Each end of three 30 A, 600 V cartridge fuses in an indoor switch is held by a contact that an electrician can push the fuse into and pull it from by hand; with six in each switch, 18,000 are needed a year. The fuse's ferrule is 20.6 mm in diameter and 13.5 mm long, and its axis lies 19.3 mm above the face on which the contact seats. An M5 screw through the centre clamps a flat terminal 14 mm wide on top of the contact, the stack reaching 8.8 mm above that same face; the seat is a pocket 25 mm across the fuse and 13.9 mm along it, barriers leave 40 mm across each pole, and a separate steel spring presses on the contact from outside. The spring's foot, 0.5 mm thick, lies on the pocket's floor under the contact, and its top is the face from which these heights are measured.

The fuse goes in sideways and must be gripped and fed with current by the same part. A stamped U of 0.8 mm beryllium copper strip, tin-plated, does both.

Its legs are curved to the ferrule and close past its middle, so the fuse snaps in and stays. Free, they stand 0.5 mm a side inside the ferrule's surface. With 13.5 mm of width and 19 mm of leg that presses about 3 x 130,000 x 0.576 x 0.5 / 19³ = 16 N, to be measured.

The throat is 17 mm, so each short leg spreads 1.8 mm, at about 3 x 130,000 x 0.8 x 1.8 / (2 x 23²) = 530 MPa. That is why the strip is mill-hardened beryllium copper. Lips opening to 22.5 mm guide the ferrule in.

The foot is 14.4 mm between bends, so the 14 mm terminal lies flat on it. Its width fits the pocket with 0.4 mm to spare, which stops it turning.

CAD program (FreeCAD, mm):

```python
"""Fuse clip."""

import math
import FreeCAD as App
import Part
from FreeCAD import Vector

STRIP = 0.8
STRIP_R = 1.6
FERRULE = 20.6
CLIP_W, CLIP_FOOT, CLIP_PINCH, FUSE_RISE = 13.5, 7.2, 0.5, 18.5  # the screws' heads stop a ferrule 0.2 below its seat
M5 = 5.5


def polar(r, angle):
    return Vector(r * math.cos(math.radians(angle)), 0, r * math.sin(math.radians(angle)))


def way(v):
    return math.degrees(math.atan2(v.z, v.x))


def fold(foot, width, t, *steps):
    """A strip from the middle of the foot: for each step (angle, inside radius, length) a bend and a flat.

    A bend goes upward if its angle is positive.
    """
    point, heading = Vector(foot, 0, 0), 0
    bottom = [Part.makeLine(Vector(0, 0, 0), point)]
    top = [Part.makeLine(Vector(0, 0, t), point + Vector(0, 0, t))]
    for angle, r, length in steps:
        offset = t + r if angle > 0 else -r
        centre = point + polar(offset, heading + 90)
        flat = polar(length, heading + angle)
        for edges, radius in ((bottom, offset), (top, offset - t)):
            start, middle, end = [centre - polar(radius, heading + 90 + turn) for turn in (0, angle / 2, angle)]
            edges.append(Part.Arc(start, middle, end).toShape())
            edges.append(Part.makeLine(end, end + flat))
        heading += angle
        point = centre - polar(offset, heading + 90) + flat
    tip = Part.makeLine(point, point + polar(t, heading + 90))
    root = Part.makeLine(Vector(0, 0, t), Vector(0, 0, 0))

    section = Part.Face(Part.Wire(bottom + [tip] + top[::-1] + [root]))
    section.translate(Vector(0, -width / 2, 0))
    return section.extrude(Vector(0, width, 0))


def tangent(foot, t, r, centre, seat):
    """Angle and length of the leg that runs from a bend at the end of a foot to a circle."""
    span = centre - Vector(foot, 0, t + r)
    return way(span) - math.degrees(math.asin((seat - r) / span.Length)), math.sqrt(span.Length**2 - (seat - r) ** 2)


def spring_clip(d, rise, pinch, foot, width, hole):
    """Two legs, curved to a round of diameter d, that close past its middle and end in flared lips."""
    angle, leg = tangent(foot, STRIP, STRIP_R, Vector(-pinch, 0, STRIP + rise), d / 2)
    half = fold(foot, width, STRIP, (angle, STRIP_R, leg), (112 - angle, d / 2, 1), (-57, STRIP_R, 4))
    clip = half.fuse(half.mirror(Vector(0, 0, 0), Vector(1, 0, 0))).removeSplitter()
    return clip.cut(Part.makeCylinder(hole / 2, STRIP + 2, Vector(0, 0, -1)))


FUSE_CLIP = (FERRULE, FUSE_RISE, CLIP_PINCH, CLIP_FOOT, CLIP_W, M5)

result = spring_clip(*FUSE_CLIP)
Part.show(result)
```
